Please design the top section of a coat rack, the part people see at eye level. It should suit traditional furniture. Heights are from its seat on the post below. That seat is 1260 mm above the floor, and the whole rack is 1873 mm tall.

The post below offers a flat 46 mm across with a socket 32 mm in diameter and 26 mm deep, its mouth countersunk to 36 mm. The two are joined by a bought M10 × 100 hanger bolt, whose tip must reach 60 mm below the seat. The buyer spins the top on by hand, and both parts carry about 0.04 mm of lacquer.

Four hooks face outwards at 90°, centred at 490 mm. Each has a flat back 36 mm wide and 39 mm high, and two 3.5 mm screws, 11 mm either side of centre, that go 12.5 mm into this part. Each hook carries 50 N up to 80 mm out from its back.

It lives in heated rooms, and no piece may exceed 1 m. Yearly need: 10,000.

One beech blank, 57 mm square and 638 mm long, gives the whole part. It is turned to beads, a baluster and a ball, while the head block stays square for the hooks. No full round is above 56 mm across, so the blank needs no building up.

The head's size comes from the screws. Pilots 13 mm deep from neighbouring faces keep 4.6 mm of wood between them; in a 50 mm head they would meet.

The spigot is 31.3 mm across, which leaves room for lacquer, and 25 mm long, 1 mm short of the socket's floor. A 1.5 mm chamfer leads it in. The hanger bolt then sits 65 mm deep in an 8 mm pilot.

Two neighbouring hooks at full load bend the post with 50 × 108.5 × 1.41 = 7.7 N m. At the baluster's waist, about 35 mm across, that is under 2 MPa, so its shape is free to follow looks.

CAD program (CadQuery, mm):

```python
"""Upper post."""

import math

import cadquery as cq

HEIGHT = 1873
SIDES = (0, 90, 180, 270)  # a hook on each face
EASE = 2  # radius on the long edges of the head
POST_LENGTH = 885
POST_Z = 375
SOCKET_D = 32
UPPER_Z = POST_Z + POST_LENGTH
UPPER_LENGTH = HEIGHT - UPPER_Z
SPIGOT_PLAY = 0.7  # a running fit with both faces lacquered, as the top is spun on by hand
SPIGOT_D, SPIGOT_LENGTH, SPIGOT_LEAD = SOCKET_D - SPIGOT_PLAY, 25, 1.5  # steadies the top if the hanger bolt slackens
HEAD, HEAD_Z = 57, (410.5, 560)  # square block, from and to
HEAD_RIM, HEAD_DROP, HEAD_SHOULDER_R = 42, (18, 13), (50, 52)  # its shoulders, below and above
BEAD_D, BEAD_R = 55, 6
BEAD_Z = (BEAD_R, 405)
BALUSTER = [(21, BEAD_Z[0]), (30, 160), (17.5, 298), (18, 378), (20.5, BEAD_Z[1])]  # corners (radius, z)
BALUSTER_R = (770, 550, 280)  # belly, waist, flare
BALL_D, NECK_D = 55, 16  # the shoulder starts at this diameter, inside the ball; the cove leaves a neck of 30
COVE = 2.2  # root of each groove, a little over the turning tool's radius
HOOK_Z = 490  # above the seat of the upper post
SCREW_Y = (-11, 11)
SCREW_PILOT = 2.5
SCREW_DEPTH = 13
STUD_PILOT = 8
STUD_DEPTH = 70


def arc_centre(start, end, radius):
    """Centre, left of the way from start to end, of the short arc between them."""
    start, end = cq.Vector(start), cq.Vector(end)
    along = (end - start).normalized()
    half = (end - start).Length / 2
    return (start + end) * 0.5 + cq.Vector(-along.y, along.x) * math.sqrt(radius**2 - half**2)


def round_corner(before, corner, after, radius):
    """Ends of the arc that rounds a corner."""
    before, corner, after = cq.Vector(before), cq.Vector(corner), cq.Vector(after)
    back, ahead = (before - corner).normalized(), (after - corner).normalized()
    reach = radius / math.tan(back.getAngle(ahead) / 2)
    return [(p.x, p.y) for p in (corner + back * reach, corner + ahead * reach)]


def cove_on_line(centre, radius, start, end):
    """Ends of the cove between a bead and a line that starts inside it: on the bead, on the line."""
    centre, start, end = cq.Vector(centre), cq.Vector(start), cq.Vector(end)
    along = (end - start).normalized()
    out = cq.Vector(along.y, -along.x)
    if out.x < 0:
        out = out * -1
    offset = COVE - (centre - start).dot(out)
    reach = (centre - start).dot(along) + math.sqrt((radius + COVE) ** 2 - offset**2)
    on_line = start + along * reach
    middle = on_line + out * COVE
    on_bead = centre + (middle - centre) * (radius / (radius + COVE))
    return [(p.x, p.y) for p in (on_bead, on_line)]


def cove_on_arcs(lower, lower_r, upper, upper_r):
    """Ends of the cove between two round forms, one above the other."""
    lower, upper = cq.Vector(lower), cq.Vector(upper)
    gap = (upper - lower).Length
    along = (upper - lower).normalized()
    low_reach, high_reach = lower_r + COVE, upper_r + COVE
    rise = (low_reach**2 - high_reach**2 + gap**2) / (2 * gap)
    middle = lower + along * rise + cq.Vector(along.y, -along.x) * math.sqrt(low_reach**2 - rise**2)
    ends = (
        lower + (middle - lower) * (lower_r / low_reach),
        upper + (middle - upper) * (upper_r / high_reach),
    )
    return [(p.x, p.y) for p in ends]


def upper_profile():
    """Half section (radius, z) of the turning: spigot, bead, baluster, bead, head block with its shoulders, ball."""
    low, high = HEAD_Z
    root = BEAD_D / 2 - BEAD_R
    foot, neck = (BALUSTER[-1][0], low), (NECK_D / 2, high)
    rim = (HEAD_RIM, low + HEAD_DROP[0]), (HEAD_RIM, high - HEAD_DROP[1])
    beads = [(root, z) for z in BEAD_Z]
    ball = (0, UPPER_LENGTH - BALL_D / 2)
    shoulders = (
        arc_centre(foot, rim[0], HEAD_SHOULDER_R[0]),
        arc_centre(rim[1], neck, HEAD_SHOULDER_R[1]),
    )

    belly, waist, flare = [
        round_corner(*BALUSTER[i : i + 3], radius) for i, radius in enumerate(BALUSTER_R)
    ]
    bottom = cove_on_line(beads[0], BEAD_R, BALUSTER[0], BALUSTER[1])
    top = cove_on_line(beads[1], BEAD_R, BALUSTER[-1], BALUSTER[-2])
    head_cove = cove_on_arcs(beads[1], BEAD_R, shoulders[0], HEAD_SHOULDER_R[0])
    neck_cove = cove_on_arcs(shoulders[1], HEAD_SHOULDER_R[1], ball, BALL_D / 2)

    return (
        cq.Workplane("XZ")
        # spigot
        .moveTo(0, -SPIGOT_LENGTH)
        .lineTo(SPIGOT_D / 2 - SPIGOT_LEAD, -SPIGOT_LENGTH)
        .lineTo(SPIGOT_D / 2, -SPIGOT_LENGTH + SPIGOT_LEAD)
        .lineTo(SPIGOT_D / 2, -COVE)
        .radiusArc((SPIGOT_D / 2 + COVE, 0), COVE)
        # bead
        .lineTo(root, 0)
        .radiusArc(bottom[0], -BEAD_R)
        .radiusArc(bottom[1], COVE)
        # baluster
        .lineTo(*belly[0])
        .radiusArc(belly[1], -BALUSTER_R[0])
        .lineTo(*waist[0])
        .radiusArc(waist[1], BALUSTER_R[1])
        .lineTo(*flare[0])
        .radiusArc(flare[1], BALUSTER_R[2])
        .lineTo(*top[1])
        # bead
        .radiusArc(top[0], COVE)
        .radiusArc(head_cove[0], -BEAD_R)
        .radiusArc(head_cove[1], COVE)
        # head block with its shoulders
        .radiusArc(rim[0], -HEAD_SHOULDER_R[0])
        .lineTo(*rim[1])
        .radiusArc(neck_cove[0], -HEAD_SHOULDER_R[1])
        .radiusArc(neck_cove[1], COVE)
        # ball
        .radiusArc((0, UPPER_LENGTH), -BALL_D / 2)
        .close()
    )


square = cq.Workplane("XY").rect(HEAD, HEAD).extrude(UPPER_LENGTH, both=True).edges("|Z").fillet(EASE)
stud_hole = cq.Workplane("XY", origin=(0, 0, -SPIGOT_LENGTH)).circle(STUD_PILOT / 2).extrude(STUD_DEPTH)
screw_holes = (
    cq.Workplane("YZ", origin=(HEAD / 2, 0, 0))
    .pushPoints([(y, HOOK_Z) for y in SCREW_Y])
    .circle(SCREW_PILOT / 2)
    .extrude(-SCREW_DEPTH)
)

post = upper_profile().revolve(360, (0, 0, 0), (0, 1, 0)).intersect(square).cut(stud_hole)
for side in SIDES:
    post = post.cut(screw_holes.rotate((0, 0, 0), (0, 0, 1), side))

result = post
```
